This slide links a contactor's magnet to its two contact bridges. It runs 2.9 mm forward from a rear stop, near arcs, under up to 16.4 N of springs. Depths are from that stop, at rest; sideways from the magnet's axis.

- Bridges: at ±6, 7.5 wide, 2.5 thick, 2.2 mm hole, backs at 7.5; 4 mm springs, 6.3 long, behind them.
- Deck slots to pass: at ±6, 10.4 by 4.4 high, depth 16.
- Moving core: 12 wide, back at 21.4, on a 2 by 16 mm cross pin at 23.9. It must align itself.
- Return springs: 4 mm, at ±10.2, from 21.4.
- Coil: 12.2 out to each side, from depth 29.8 forward.
- Left: a hand cam lifts at depth 51.6, 13 to 16 out, beyond a guide slot 4.2 high that starts 16.1 out, at depths 49.6 to 51. An accessory pin, 3 by 2.2, enters at 13.
- Right: a flag's 2 mm knob at 52.2, 0.9 above the slide's middle, reaching 14.1 out.
- Housing walls: 18.7 left, 14.7 right; their draft brings each in by 0.35 at the slide's front end.

200,000 a year.

Everything that moves with the magnet hangs on this slide, so I make it one flat moulding, 4 mm thick, which passes the 4.4 mm slots. Glass-filled, flame-retardant PBT is stiff beside the arcs and hardly swells with moisture, so the clearances stay.

Two loops, 10 wide, frame the bridges. Each window is 7.9 wide for the 7.5 bridge, and a 1.9 mm peg passes the bridge's hole with play, so the bridge can tilt and seat both ends. Short pegs centre all four springs.

A bar 3.6 deep joins the loops. Two lugs hold the core's 2 mm pin in 2.1 mm holes, so the core floats and its poles can align. The pin goes in through a 2.3 mm hole in the right arm.

The left arm is ribbed, because the cam lifts the whole load from one side. It thins to a 2 mm neck in the guide slot and ends in a round follower. The right arm has a 2.3 mm notch for the flag's knob.

CAD program (build123d, mm):

```python
"""Carrier.

x runs forward, with the rear stop at x = 4; y runs to the right, with the magnet's axis at y = 2; z runs up from mid-thickness.
"""

from build123d import *

ADD = Mode.ADD
CUT = Mode.SUBTRACT
BOTH = (1, -1)
WALL = 1.2
PLAY = 0.2
SLIP = 0.1
HALF = 17.9
SOCKET = 3.1
DRIVE_SLOT = (15.3, 23.6)
MID = 2
PITCH = 12
POLES = (MID - PITCH / 2, MID + PITCH / 2)
STROKE = 2.9
GAP = 1.5
COPPER = 2.5
TIP_T = 1
DECK = 20
STRIP_X = DECK - COPPER
PEG_D = 2.2
BRIDGE_X = STRIP_X - 2 * TIP_T - GAP - COPPER
BRIDGE_W = 7.5
FOOT_X, CARRIER_T, LOOP_W, BAR_X, ARM_Y = 4, 4, 10, (21.8, 25.4), 16.2
ARM_W, ARM_NECK, FLAG_ARM = 5.6, 2, 1.7
STACK = 12
LEG = 5
WINDING_X = (35, 53.5)
PIN_D = 2
PIN_L = 16
PIN_X = BAR_X[1] + LEG / 2
RETURN_Y = (MID - 10.2, MID + 10.2)
FLAG_X = 57.6
FLAG_Z = 6.6
FLAG_TAIL = 5.7
FLAG_PIN = 2
FLAG_KNOB = (FLAG_X - STROKE / 2, FLAG_Z - FLAG_TAIL)
FOLLOWER_X = 56.6
FOLLOWER_D = 2
SPRING_PEG = 2.8


def span(middle, size):
    return middle - size / 2, middle + size / 2


def facing(x, y=0, z=0):
    """The sketch plane at x[0] that looks toward x[1]."""
    return Plane((x[0], y, z), x_dir=(0, 1, 0), z_dir=(x[1] - x[0], 0, 0))


def block(x, y, z, mode=ADD, draft=0):
    """A rib or pocket from x[0] to x[1], straight unless a draft narrows it."""
    with BuildSketch(facing(x, sum(y) / 2, sum(z) / 2)) as sketch:
        Rectangle(abs(y[1] - y[0]), abs(z[1] - z[0]))
    return extrude(sketch.sketch, abs(x[1] - x[0]), taper=draft, mode=mode)


def peg(x, y, z, d, mode=ADD, draft=0):
    """A peg or hole from x[0] to x[1], straight unless a draft narrows it."""
    with BuildSketch(facing(x, y, z)) as sketch:
        Circle(d / 2)
    return extrude(sketch.sketch, abs(x[1] - x[0]), taper=draft, mode=mode)


def carrier_holes():
    with BuildPart() as holes:
        block(span(DRIVE_SLOT[0] + 1.7, SOCKET), (-HALF, 3 - ARM_Y), span(0, 2.3))
        for d, y in ((PIN_D + SLIP, MID - PIN_L / 2), (PIN_D + 0.3, MID + PIN_L / 2 + PLAY)):
            with BuildSketch(Plane.XZ.offset(-HALF)), Locations((PIN_X, 0)):
                Circle(d / 2)
            extrude(amount=HALF - y)
    return holes.part


z, seat = span(0, CARRIER_T), BRIDGE_X + COPPER
with BuildPart() as carrier:
    block(BAR_X, (-ARM_Y, ARM_Y), z)
    for y, side, spring in zip(POLES, BOTH, RETURN_Y):
        block((FOOT_X, BAR_X[0]), span(y, LOOP_W), z)
        block((FOOT_X + WALL, seat), span(y, BRIDGE_W + 2 * PLAY), z, CUT)
        for s in BOTH:
            block((seat + 1.5, BAR_X[0]), span(y, BRIDGE_W), (s * WALL / 2, s * CARRIER_T), CUT)
        peg((seat, BRIDGE_X - 1.3), y, 0, PEG_D - 0.3)
        peg((FOOT_X + WALL, FOOT_X + 2), y, 0, SPRING_PEG)
        peg((BAR_X[1], BAR_X[1] + 2), spring, 0, SPRING_PEG)
        block((BAR_X[1], BAR_X[1] + LEG), (MID + side * (STACK / 2 + 0.1), MID + side * PIN_L / 2), z)
    # Left: the socket for the accessory's pin, and the ribbed arm that the hand cam lifts, whose neck runs in the guide slot
    shoulder = WINDING_X[1] - STROKE - PLAY
    block((DRIVE_SLOT[0] - STROKE - 1, FOLLOWER_X + 2), (-ARM_Y, ARM_NECK - ARM_Y), z)
    block(span(DRIVE_SLOT[0] + 1.7, SOCKET + 2), (-ARM_Y, 4 - ARM_Y), z)
    block((BAR_X[1], shoulder), (-ARM_Y, ARM_W - ARM_Y), z)
    for s in BOTH:
        block((BAR_X[1], shoulder - 2), (WALL - ARM_Y, ARM_W - WALL - ARM_Y), (s * WALL / 2, s * CARRIER_T), CUT)
    with BuildSketch(Plane.XZ.offset(ARM_Y)), Locations((FOLLOWER_X + 0.5, 0)):
        SlotOverall(FOLLOWER_D + 1, FOLLOWER_D)
    extrude(amount=-4.9)
    # Right: the arm that rocks the status flag
    notch = span(FLAG_KNOB[0], FLAG_PIN + 0.3)
    block((BAR_X[1], notch[1] + WALL), (ARM_Y - FLAG_ARM, ARM_Y), z)
    block(notch, (ARM_Y - FLAG_ARM, ARM_Y), (FLAG_KNOB[1] - 1.5, CARRIER_T), CUT)
    roots = [e for e in carrier.edges().filter_by(Axis.Z) if 10.5 < abs(e.center().Y) < 15]
    fillet([e for e in roots if abs(e.center().X - BAR_X[1]) < 0.1 and abs(e.center().Z) < 0.1], 0.3)
    mouth = [e for e in carrier.edges().filter_by(Axis.Z) if abs(e.center().Y - MID) < STACK / 2 + PLAY]
    chamfer([e for e in mouth if e.center().X > PIN_X], 0.6)  # lead-in for the moving core
    add(carrier_holes(), mode=CUT)

result = carrier.part
```
